Strain relief wanted for five leads in a moving cable arm, so that no tug reaches the carriage's sensors.

The arm is 38 mm wide and 13.5 mm thick. A duct 19 mm wide and 8 mm deep is cut into its underside. The leads lie side by side against the duct's roof: four are 2.5 mm round, one is flat and 2.5 mm thick. Two M3 screws come down through the arm, 13.5 mm either side of the duct's middle.

Measured along the arm from those screws, the stage's body ends 12 mm one way and a box begins 19 mm the other way. Below the arm there is 10 mm of room.

The carriage accelerates hard, so the grip must not shake loose, and it must not crush the jackets. 400 a year.

The leads need an even, limited squeeze. I let the clamp's shape set it, not the fitter's hand: a flat bar seats on the arm's underside, and a tongue on it reaches into the duct.

The tongue is 5.8 mm high in an 8 mm duct. That leaves 2.2 mm for leads 2.5 mm thick, so each is pressed by a nominal 0.3 mm, however tight the screws are. At 18.6 mm wide it has 0.2 mm free on each side, too little for a lead to slip into.

The bar is 38 mm long to match the arm and 10 mm wide, clear of body and box. It is 6.5 mm thick, so the M3 threads run through two diameters of metal and no nuts are needed. Nothing in the shape locks the screws, so both get medium-strength threadlocker.

It is milled from 6061, with the step cut in the same set-up as the seat, since the difference between them is what matters.

The duct's depth matters as much. At the usual ±0.1 mm on the tongue's height and ±0.2 mm on the duct, the squeeze could be anything from 0 to 0.6 mm. Both need ±0.05 mm on their drawings, which keeps it between 0.2 and 0.4 mm on a true 2.5 mm lead.

The tongue's two upper edges that cross the leads are rounded to 0.5 mm, because sharp ones would bite into the jackets under a tug. That leaves 9 mm of flat along each lead to hold it.

CAD program (FreeCAD, mm):

```python
"""Lead clamp. Presses the five leads against the roof of the arm's duct.

x runs across the arm and y along it, from midway between the screws.
z counts from the stage's mounting face: the arm's underside lies at z = 66.5.
"""

import FreeCAD as App
import Part
from FreeCAD import Vector

FLANGE_UNDER = 66.5
ARM_WIDTH = 38
ARM_SCREW_X = 13.5
DUCT_WIDTH = 19
DUCT_ROOF = 74.5
CLAMP_WIDTH, CLAMP_UNDER, CLAMP_PLAY, LEAD_SQUEEZE = 10, 60, 0.2, 0.3
LEAD = 2.5
TONGUE_EDGE = 0.5  # radius, so that a tug doesn't cut the jackets


def block(width, top):
    corner = Vector(-width / 2, -CLAMP_WIDTH / 2, CLAMP_UNDER)
    return Part.makeBox(width, CLAMP_WIDTH, top - CLAMP_UNDER, corner)


def drilled(shape, d, depth, x):
    return shape.cut(Part.makeCylinder(d / 2, depth, Vector(x, 0, FLANGE_UNDER - depth)))


tongue_top = DUCT_ROOF - LEAD + LEAD_SQUEEZE
flange = block(ARM_WIDTH, FLANGE_UNDER)
tongue = block(DUCT_WIDTH - 2 * CLAMP_PLAY, tongue_top)
clamp = flange.fuse(tongue).removeSplitter()

# the two upper edges that cross the leads
upper = [
    e for e in clamp.Edges
    if abs(e.CenterOfMass.z - tongue_top) < 0.01 and abs(e.CenterOfMass.y) > CLAMP_WIDTH / 4
]
clamp = clamp.Solids[0].makeFillet(TONGUE_EDGE, upper)

for x in (-ARM_SCREW_X, ARM_SCREW_X):
    clamp = drilled(clamp, 3, FLANGE_UNDER - CLAMP_UNDER, x)

result = clamp
Part.show(result)
```
